This block shares out air (4 bar) and release agent (6 bar) inside a robot's spray head. Datum: its top face, under the head's roof, on the head's middle.

- Inlets from above at x = 0: agent G1/2 at y = 100, pilot air G1/8 at y = 134, spray air G1 at y = 178.
- Roof screws: M8 at x = ±34, y = 82 and 204.
- Outlets below: 12 air fittings G1/4 (17 mm flats) and 12 agent fittings G1/8 (13 mm flats), half for each die half.
- Two needles shut the agent, one for each half: 10 mm stem in a 34 mm long guide, then a 24 mm piston, and an M26 × 1.5 cap.
- Two flange-mounted pilot valves, ports 34 mm apart.

The roof's pocket is 256 × 472 mm. Air and agent must never mix here. Keep it light. 50 a year.

One solid block, cross-drilled, replaces a nest of pipes and joints. At 50 a year it is sawn from 6061-T6 bar and milled.

Four long galleries run side by side: two for air, 18.5 mm wide, at x = ±20, and two for agent, 12.5 mm wide, at x = ±42. The wall between air and agent is 6.5 mm, and 5 mm at the plugs' threads. Each gallery feeds six outlets at 22 mm pitch, which leaves about 2 mm between the larger fittings' corners.

The needles stand upright at the ends of the agent galleries, so each shuts one die half. They need 106 mm of height and the outlets only 64, so the block is stepped, which saves about 2.1 kg.

The valves sit on the sides, level with the pistons, and reach them through short drillings. Each stem's guide has a 20° lead-in that spares its O-ring. The pistons' O-rings, 24.6 mm across, go in through the cap's thread. With its usual core of 24.5 mm they would scrape through it and over a steep 0.25 mm step into the 24 mm bore, which can cut them. Further in, squeezed, they would cross the sharp edge of the spring room's 2 mm vent. So that core is bored to 24.65 mm, which a 6H thread still allows, and 26 mm deep, which is 1 mm past the vent. From there a 20° cone 0.9 mm long leads into the piston's bore. Screw plugs close the galleries and the agent's cross drilling.

CAD program (build123d, mm):

```python
"""Atomizer."""

from collections import namedtuple
from functools import cache
from math import acos, radians, sin, tan
from build123d import *

X, Y, Z = Vector(1, 0, 0), Vector(0, 1, 0), Vector(0, 0, 1)
WORLD = Location()
ADD = Mode.ADD
CUT = Mode.SUBTRACT
Drill = namedtuple("Drill", "at along d depth tap tap_depth pitch ream", defaults=(0, 0, 0, False))
Bore = namedtuple("Bore", "at along d depth fit", defaults=(False,))  # flat-bottomed; fit: H7, with a lead-in
Bolts = namedtuple("Bolts", "d length grip places kind", defaults=("ISO4762",))  # grip: from the head to the thread
PITCH = {3: 0.5, 4: 0.7, 5: 0.8, 6: 1, 8: 1.25, 10: 1.5, 12: 1.75, 16: 2, 20: 2.5}  # ISO 261
LEAD_IN = 0.5


def axis(frame, at, along, x=None):
    """A place in frame whose z points along."""
    return frame * Plane(at, x or (Y if abs(along.X) > 0.9 else X), along).location


def pointing(place, way=Z):
    return (place * Pos(way)).position - place.position


def mouths(places, home, z=0):
    """Where each screw's line enters the piece that stands at home, and which way it runs."""
    local = [home.inverse() * place * Pos(0, 0, z) for place in places]
    return [(Vector(*(round(v, 4) for v in p.position)), Vector(*(round(v, 8) for v in pointing(p, -Z)))) for p in local]


def tap(at, along, d, depth, pitch=None, through=False):
    pitch = pitch or PITCH[d]
    depth += 2 * pitch * through
    return Drill(Vector(at), along, round((d - pitch) * 10) / 10, depth + 2 * pitch, d, depth, pitch)


def tapped(bolts, home, through=0):
    depth = through or bolts.length - bolts.grip + 2 * PITCH[bolts.d]
    return [tap(at, along, bolts.d, depth, through=bool(through)) for at, along in mouths(bolts.places, home, -bolts.grip)]


SHOULDER_OUT, SHOULDER_UP, LOWER_ARM, ELBOW_OFFSET, FOREARM_REACH, WRIST_REACH = 720, 600, 1075, 225, 1280, 235
ARM_LEAN, ELBOW_DROP, WRIST_DROP = 16.5, 32, 85.5
PLATE = 25
POST_HIGH = 300
SPACER_HIGH = 30
DECK_TOP = 2 * PLATE + POST_HIGH
SUB_PLATE = Pos(0, 0, DECK_TOP + SPACER_HIGH)
BASE = SUB_PLATE * Pos(0, 0, PLATE)
ARM = BASE * Pos(-SHOULDER_OUT, 0, SHOULDER_UP) * Rot(0, ARM_LEAN, 0)
ELBOW = ARM * Pos(0, 0, LOWER_ARM) * Rot(0, -ELBOW_DROP, 0)
WRIST = ELBOW * Pos(-FOREARM_REACH, 0, ELBOW_OFFSET)
HAND = WRIST * Rot(0, 90 - WRIST_DROP, 0)
FLANGE = axis(HAND, (0, 0, -WRIST_REACH), -Z)
GREASE_PLUG = (10, 8)


def grease_ways(places, home, wall):
    return [tap(at, along, GREASE_PLUG[0], GREASE_PLUG[1] + 2, 1)._replace(depth=wall) for at, along in mouths(places, home)]


ADAPTER_THICK = 18
LANCE_LONG = 642
LANCE_FOOT_THICK = 16
LANCE_AT = Pos((FLANGE * Pos(0, 0, ADAPTER_THICK)).position - Z * LANCE_LONG)
HEAD = LANCE_AT * Pos(0, 0, -LANCE_FOOT_THICK)
CROWN_ROOF = 10
BAR_PLUG = (14, 10)
G_1_8, G_1_4, G_1_2, G_1 = (9.728, 0.907), (13.157, 1.337), (20.955, 1.814), (33.249, 2.309)  # ISO 228
ATOMIZER_AT, ATOMIZER = HEAD * Pos(0, 0, -CROWN_ROOF), (62, -70, 214, 106)  # half width, from y, to y, height
STEP_Y, STEP_Z = 78, -64  # the outlets stand on a step
GALLERY_X, NEEDLE_X, GALLERY_Z, AGENT_Y, PILOT_Y, AIR_Y, JET_Z, PISTON_Z = (-20, 20), (-42, 42), -42, 100, 134, 178, -28, -62
OUTLETS, AGENT_OUTLETS = ([ATOMIZER_AT * Pos(x, -46 + 22 * k, STEP_Z) * Rot(180, 0, 0) for x in rows for k in range(6)] for rows in (GALLERY_X, NEEDLE_X))
NEEDLE_CAP = (26, 16, 31, 4)
RING_LEAD_IN = (1.5, 20)  # ISO 3601-2: length and angle of the cone that eases a stem's O-ring into its guide
GALLERY_PLUGS = [axis(ATOMIZER_AT, (x, ATOMIZER[1], GALLERY_Z), -Y) for x in GALLERY_X]
AGENT_PLUGS = [axis(ATOMIZER_AT, (ATOMIZER[0], AGENT_Y, -20), X), *(axis(ATOMIZER_AT, (x, ATOMIZER[1], GALLERY_Z), -Y) for x in NEEDLE_X)]
VALVES, VALVE = [axis(ATOMIZER_AT, (side * ATOMIZER[0], (AGENT_Y + PILOT_Y) / 2, PISTON_Z - 2.5), X * side, Y * side) for side in (-1, 1)], (44, 34, 20)
VALVE_SCREWS = Bolts(4, 30, VALVE[2], [at * Pos(0, y, VALVE[2]) for at in VALVES for y in (-11, 11)])
ATOMIZER_SCREWS = Bolts(8, 20, CROWN_ROOF, [HEAD * Pos(x, y) for x in (-34, 34) for y in (82, 204)], "ISO7380")
ATOMIZER_BORES = [bore for x in NEEDLE_X for bore in (Bore(Vector(x, AGENT_Y, -ATOMIZER[3]), Z, 24, ATOMIZER[3] + PISTON_Z, True), Bore(Vector(x, AGENT_Y, PISTON_Z), Z, 10, JET_Z - PISTON_Z))]
STEM_GUIDES, PISTON_BORES = ATOMIZER_BORES[1::2], ATOMIZER_BORES[::2]
# (diameter, depth): the core of the cap's thread is bored wide to past the vent, and a 20 degree cone then eases the piston's O-ring into its bore
PISTON_LEAD_IN = ((24.65, 0), (24.65, 26), (24, 26.9))
ATOMIZER_HOLES = [*(tap(at, along, 20, 14, 1.5)._replace(depth=AIR_Y - ATOMIZER[1] + 5) for at, along in mouths(GALLERY_PLUGS, ATOMIZER_AT)),
                  tap((0, AIR_Y, 0), -Z, G_1[0], 20, G_1[1])._replace(depth=46), tap((0, AGENT_Y, 0), -Z, G_1_2[0], 14, G_1_2[1])._replace(depth=23),
                  tap((0, PILOT_Y, 0), -Z, G_1_8[0], 9, G_1_8[1])._replace(depth=67),
                  *grease_ways(AGENT_PLUGS[:1], ATOMIZER_AT, ATOMIZER[0] + NEEDLE_X[1] + 3),
                  *(tap(*mouth, BAR_PLUG[0], BAR_PLUG[1] + 3, 1.5)._replace(depth=AGENT_Y - ATOMIZER[1] - 3) for mouth in mouths(AGENT_PLUGS[1:], ATOMIZER_AT)),
                  Drill(Vector(ATOMIZER[0], PILOT_Y, PISTON_Z - 2.5), -X, 4.5, ATOMIZER[0]), Drill(Vector(-ATOMIZER[0], PILOT_Y, PISTON_Z - 2.5), X, 4.5, ATOMIZER[0] - 2),
                  *(Drill(Vector(side * ATOMIZER[0], AGENT_Y, PISTON_Z - 2.5), X * -side, 4, 15) for side in (-1, 1)),
                  *(Drill(Vector(side * ATOMIZER[0], AGENT_Y, -82), X * -side, 2, 15) for side in (-1, 1)),  # they vent the springs' rooms
                  *(Drill(Vector(x, AGENT_Y, JET_Z), Z, 4, 6) for x in NEEDLE_X), *(tap((x, AGENT_Y, -ATOMIZER[3]), Z, NEEDLE_CAP[0], NEEDLE_CAP[1] + 2.5, 1.5) for x in NEEDLE_X),
                  *(tap(at, along, G_1_4[0], 11, G_1_4[1])._replace(depth=18) for at, along in mouths(OUTLETS, ATOMIZER_AT)),
                  *(tap(at, along, G_1_8[0], 8, G_1_8[1])._replace(depth=20) for at, along in mouths(AGENT_OUTLETS, ATOMIZER_AT)),
                  *tapped(VALVE_SCREWS, ATOMIZER_AT), *tapped(ATOMIZER_SCREWS, ATOMIZER_AT)]


def corners(points):
    """Each corner (u, v, radius) of an outline: its point, or the start, middle and end of its arc."""
    out = []
    for a, b, c in zip([points[-1], *points], points, [*points[1:], points[0]]):
        here, r = Vector(*b[:2]), b[2] if len(b) > 2 else 0
        if not r:
            out.append([here])
            continue
        back, on = (Vector(*a[:2]) - here).normalized(), (Vector(*c[:2]) - here).normalized()
        half = acos(back.dot(on)) / 2
        out.append([here + back * (r / tan(half)), here + (back + on).normalized() * (r / sin(half) - r), here + on * (r / tan(half))])
    return out


def figure(points):
    """The sketch of an outline."""
    turns = corners(list(points))
    with BuildSketch() as sketch:
        with BuildLine():
            for turn, following in zip(turns, turns[1:] + turns[:1]):
                if len(turn) == 3:
                    ThreePointArc(*turn)
                if (following[0] - turn[-1]).length > 1e-6:
                    Line(turn[-1], following[0])
        make_face()
    return sketch.sketch


def slab(points, along, start, end, edge=0):
    """An outline in (y, z), (x, z) or (x, y), extruded along the third axis, with its rims rounded by edge."""
    plane = Plane.YZ.offset(start) if along == X else Plane.XZ.offset(-start) if along == Y else Plane.XY.offset(start)
    with BuildPart() as part:
        extrude(plane * figure(points), end - start, dir=along)
        if edge:
            ends = part.faces().sort_by(Axis((0, 0, 0), along))
            fillet(ends[0].edges() + ends[-1].edges(), edge)
    return part.part


def prism(points, along, start, end, edge=0, mode=ADD):
    add(slab(points, along, start, end, edge), mode=mode)


def spun(points):
    """An outline in (diameter, z), revolved about z."""
    with BuildPart() as part:
        revolve(Plane.XZ * figure([(p[0] / 2, *p[1:]) for p in points]), Axis.Z)
    return part.part


def revolved(points, place=WORLD, mode=ADD):
    add(place * spun(points), mode=mode)


@cache
def drill_shape(d, depth, tap_d, tap_depth, ream):
    point = d / 2 / tan(radians(59))
    if tap_d:
        return spun([(0, -0.3), (tap_d, -0.3), (tap_d, tap_depth), (d, tap_depth), (d, depth), (0, depth + point)])
    if ream:
        return spun([(0, -0.3), (d, -0.3), (d, depth), (0, depth + point)])
    return spun([(0, -0.3), (d, -0.3), (d, depth), (0, depth + point)])


def mouth_depth(bore, bores):
    """How far under its face a bore begins, where it lies in a wider one."""
    return max([0, *(other.depth for other in bores if other.at == bore.at and other.along == bore.along and other.d > bore.d)])


@cache
def slot_shape(long, w, depth):
    with BuildPart() as part:
        with BuildSketch(Plane.XY.offset(-LEAD_IN)) as outline:
            SlotOverall(long, w)
        extrude(outline.sketch, LEAD_IN - depth)
        extrude(outline.sketch, LEAD_IN + 0.3, taper=-45)
    return part.part


def machined(bores=(), holes=(), slots=()):
    """Slots and bores with their lead-ins, then the drilled, reamed and tapped holes."""
    tools = [place * slot_shape(*size) for place, *size in slots]
    for bore in bores:
        top, lead = mouth_depth(bore, bores), LEAD_IN * bore.fit
        rim = [(bore.d + 2 * lead + 0.6, top - 0.3), (bore.d, top + lead)] if lead else [(bore.d, top - 0.3)]
        tools.append(Plane(bore.at, z_dir=bore.along) * spun([(0, top - 0.3), *rim, (bore.d, bore.depth), (0, bore.depth)]))
    tools += [Plane(h.at, z_dir=h.along) * drill_shape(h.d, h.depth, h.tap, h.tap_depth, h.ream) for h in holes]
    add(tools, mode=CUT)


def flared(bore, long, angle):
    revolved([(0, 0), (bore.d + 2 * long * tan(radians(angle)), 0), (bore.d, long), (0, long)], axis(WORLD, bore.at, bore.along), CUT)


half, front, back, high = ATOMIZER
with BuildPart() as part:
    prism([(front, 0), (front, STEP_Z), (STEP_Y, STEP_Z), (STEP_Y, -high), (back, -high), (back, 0)], X, -half, half)
    machined(ATOMIZER_BORES, ATOMIZER_HOLES)
    for guide in STEM_GUIDES:
        flared(guide, *RING_LEAD_IN)
    for bore in PISTON_BORES:
        revolved([(0, 0), *PISTON_LEAD_IN, (0, PISTON_LEAD_IN[-1][1])], axis(WORLD, bore.at, bore.along), CUT)

result = part.part
```
